This housing joins a gearhead to the small car that drives a carriage along a rack, and shields the pinion. Datum: the pinion's axis, at the middle of its teeth.
- Pinion: 80 mm over the teeth, 10 mm wide, open toward the rack. It goes in from the outer end.
- Gearhead: face 34 mm inboard, pilot 40 mm, four M5 threads on a 52 mm circle.
- Car plate: 12 mm thick, its face 18 mm from the axis toward the rack. It has a slot 62.1 mm wide from 15 mm inboard on, and M6 threads 39 mm to each side, 25 mm inboard.
- A cap closes the outer end, 44 mm outboard, held by one M4 screw from the back and two M4 set screws from the sides, 5.5 mm in.
- Load: up to 1,830 N along the rack, at 38 mm radius.
- 20 a year.

The main hazard is 1,830 N working sideways on two screws. So a tongue, 62 mm wide and 18 mm long, reaches 12 mm past the seat into the car plate's slot. It has 0.05 mm each side and takes the pull. The two M6 screws only hold the seat down, with their heads in notches milled in the back.

The body is a half-round of 92 mm on a flat seat. An 82 mm bore, 60 mm deep from the outer end, clears the teeth by 1 mm and leaves a 5 mm wall. As the seat is only 18 mm from the axis, this bore breaks through it and makes the window for the rack with no further cut. At the inner end 18 mm of solid metal carries the gearhead's pilot and screws.

It is milled from a 6061-T6 block, from both ends, then from seat and back. The two set screws' holes are drilled and tapped from the sides.

The model, in FreeCAD:

```python
"""Pinion housing."""

import math
import FreeCAD as App
import Part
from FreeCAD import Vector

ROLLER_HUB = 16
CAR_T = 12
MODULE = 2
PINION_TEETH = 38
PINION_R = MODULE * PINION_TEETH / 2
HOUSING_D, HOUSING_BORE, HOUSING_OUT, HOUSING_IN, HOUSING_WALL = 92, 82, -44, 34, 18
HOUSING_SEAT = PINION_R - ROLLER_HUB / 2 - CAR_T
HOUSING_SCREW_Y, HOUSING_SCREW_Z = 39, 25
CAP_SPIGOT = 11
CAP_SCREW_Z, CAP_SPOT = HOUSING_OUT + CAP_SPIGOT / 2, 0.8
GEARHEAD_PILOT = 40
GEARHEAD_PCD = 52
SERVO = 60
CLEARANCE = {3: 3.4, 4: 4.5, 5: 5.5, 6: 6.6, 8: 9}
COUNTERBORE = {3: 6.5, 4: 8, 5: 10, 6: 11}
SIDES = {"+Z": Vector(0, 0, 1), "-Z": Vector(0, 0, -1), "+X": Vector(1, 0, 0), "-X": Vector(-1, 0, 0), "+Y": Vector(0, 1, 0), "-Y": Vector(0, -1, 0)}


def square(pitch, x=0, y=0):
    return [(x + i * pitch / 2, y + j * pitch / 2) for i in (-1, 1) for j in (-1, 1)]


def bolt_circle(pcd, x=0, y=0):
    return square(pcd / math.sqrt(2), x, y)


def level(points, z):
    return [(x, y, z) for x, y in points]


def drill(shape, side, points, d, depth):
    for point in points:
        shape = shape.cut(Part.makeCylinder(d / 2, depth, Vector(*point), SIDES[side] * -1))
    return shape


def clear(shape, side, points, m, depth, sunk=0):
    shape = drill(shape, side, points, CLEARANCE[m], depth)
    if sunk:
        shape = drill(shape, side, points, COUNTERBORE[m], sunk)
    return shape


def seat(shape, side, points, d, depth, lead=0.5):
    """Bores with a lead-in."""
    shape = drill(shape, side, points, d, depth)
    for point in points:
        shape = shape.cut(Part.makeCone(d / 2 + lead, d / 2, lead, Vector(*point), SIDES[side] * -1))
    return shape


def housing_section(z):
    r = HOUSING_D / 2
    arc = Part.Arc(Vector(0, -r, z), Vector(r, 0, z), Vector(0, r, z)).toShape()
    sides = Part.makePolygon([
        Vector(0, r, z),
        Vector(-HOUSING_SEAT, r, z),
        Vector(-HOUSING_SEAT, -r, z),
        Vector(0, -r, z),
    ])
    return Part.Face(Part.Wire([arc] + sides.Edges))


def notch(side):
    """Slot that is open to the outside, from x = 1 outwards."""
    r = COUNTERBORE[6] / 2
    inner = side * HOUSING_SCREW_Y
    outer = side * (HOUSING_D - HOUSING_SCREW_Y)
    low, high = HOUSING_SCREW_Z - r, HOUSING_SCREW_Z + r
    arc = Part.Arc(Vector(1, inner, high), Vector(1, inner - side * r, HOUSING_SCREW_Z), Vector(1, inner, low)).toShape()
    sides = Part.makePolygon([
        Vector(1, inner, low),
        Vector(1, outer, low),
        Vector(1, outer, high),
        Vector(1, inner, high),
    ])
    return Part.Face(Part.Wire([arc] + sides.Edges)).extrude(Vector(HOUSING_D / 2, 0, 0))


floor = HOUSING_IN - HOUSING_WALL
housing = housing_section(HOUSING_OUT).extrude(Vector(0, 0, HOUSING_IN - HOUSING_OUT))
# tongue, located in the car plate's slot
tongue = Part.makeBox(SERVO, SERVO + 2, HOUSING_WALL, Vector(-SERVO / 2, -(SERVO + 2) / 2, floor))
housing = housing.fuse(tongue).removeSplitter()
housing = drill(housing, "-Z", [(0, 0, HOUSING_OUT)], HOUSING_BORE, floor - HOUSING_OUT)
housing = seat(housing, "+Z", [(0, 0, HOUSING_IN)], GEARHEAD_PILOT, HOUSING_WALL)
housing = clear(housing, "+Z", level(bolt_circle(GEARHEAD_PCD), HOUSING_IN), 5, HOUSING_WALL)
housing = clear(housing, "+X", [(HOUSING_D / 2, 0, CAP_SCREW_Z)], 4, 6, CAP_SPOT)
for side, y in (("-Y", -HOUSING_D / 2), ("+Y", HOUSING_D / 2)):  # set screws on the cap's spigot
    housing = drill(housing, side, [(0, y, CAP_SCREW_Z)], 4, 6)
housing = clear(housing, "+X", [(HOUSING_D / 2, i * HOUSING_SCREW_Y, HOUSING_SCREW_Z) for i in (-1, 1)], 6, HOUSING_D)
for i in (-1, 1):  # notches for the screws' heads
    housing = housing.cut(notch(i))

result = housing.removeSplitter()
Part.show(result)
```
